Beside a stove's door, combustion air has to climb from a duct under the hearth to a deflector above the opening, half of it on each side. The firebox is 421 mm high inside, and its side walls stand 212 from the centreline, give or take half a millimetre. Measured back from the inside of the front wall, the lower duct is 68 deep and 27 high inside, with a 6 mm bend radius at its upper rear edge, and ends 185 from the centreline; the deflector ends there too and encloses 61 of depth over its top 35. The door opening reaches 163 from the centreline, and side bricks begin 73 behind the front wall. Each side passes half the flow of a 2,340 mm² inlet. The part is welded in, next to the fire; 4,000 a year.

The front and side walls already form two sides of a duct, so the riser only has to add the other two. It is an L of 3 mm S235, laser-cut, folded once, welded in and painted.

One leg stands 185 from the centreline, where the duct and the deflector butt on it, and leaves the door opening clear by 22. The other closes the back at 73, just ahead of the bricks. The leg toward the side wall is 26.5 long in a space of 27, and the 0.5 root gap takes up the wall's scatter.

The shaft inside is about 24 × 70, or 1,680 mm², against the 1,170 of half the inlet. A port 60 × 27 at each end opens toward the middle. It uses the lower duct's full height and stops short of its bend, and it fits behind the deflector. Because both ports are the same, the piece turned end for end fits the opposite side.

The part in FreeCAD (millimetres):

```python
"""Primary riser, as fitted on the right.

x = 0 lies 185 from the firebox's centreline, and x runs toward the side wall;
y = 0 is the inside of the front wall, and y runs back; z = 0 is at mid-height.
"""

import FreeCAD as App
import Part
from FreeCAD import Vector

PLATE = 5
DUCT_T = 3
FIT = 0.5  # root gap at the side walls, which takes up the scatter of the folds
BODY_H = 426
BODY_Z = 285
FLOOR_TOP = BODY_Z + PLATE
BODY_TOP = BODY_Z + BODY_H
RISER_W, RISER_D, RISER_PORT = 27, 73, (60, 27)  # primary air ducts beside the door

h = BODY_TOP - FLOOR_TOP


def fillet_at(shape, radius, point):
    edges = [e for e in shape.Edges if e.CenterOfMass.distanceToPoint(point) < 1e-4]
    return shape.makeFillet(radius, edges)


# folded sheet, with inside radius DUCT_T
profile = Part.makePolygon([
    Vector(x, y, -h / 2)
    for x, y in [
        (0, 0),
        (DUCT_T, 0),
        (DUCT_T, RISER_D - DUCT_T),
        (RISER_W - FIT, RISER_D - DUCT_T),
        (RISER_W - FIT, RISER_D),
        (0, RISER_D),
        (0, 0),
    ]
])
riser = Part.Face(profile).extrude(Vector(0, 0, h))
riser = fillet_at(riser, 2 * DUCT_T, Vector(0, RISER_D, 0))
riser = fillet_at(riser, DUCT_T, Vector(DUCT_T, RISER_D - DUCT_T, 0))

# ports at both ends
ports = []
for z in (-h / 2, h / 2):
    port = Part.makeBox(
        DUCT_T, 2 * RISER_PORT[0], 2 * RISER_PORT[1],
        Vector(0, -RISER_PORT[0], z - RISER_PORT[1]),
    )
    corners = [e for e in port.Edges if e.BoundBox.XLength > DUCT_T / 2]
    ports.append(port.makeFillet(3, corners))

result = riser.cut(ports[0]).cut(ports[1])
Part.show(result)
```
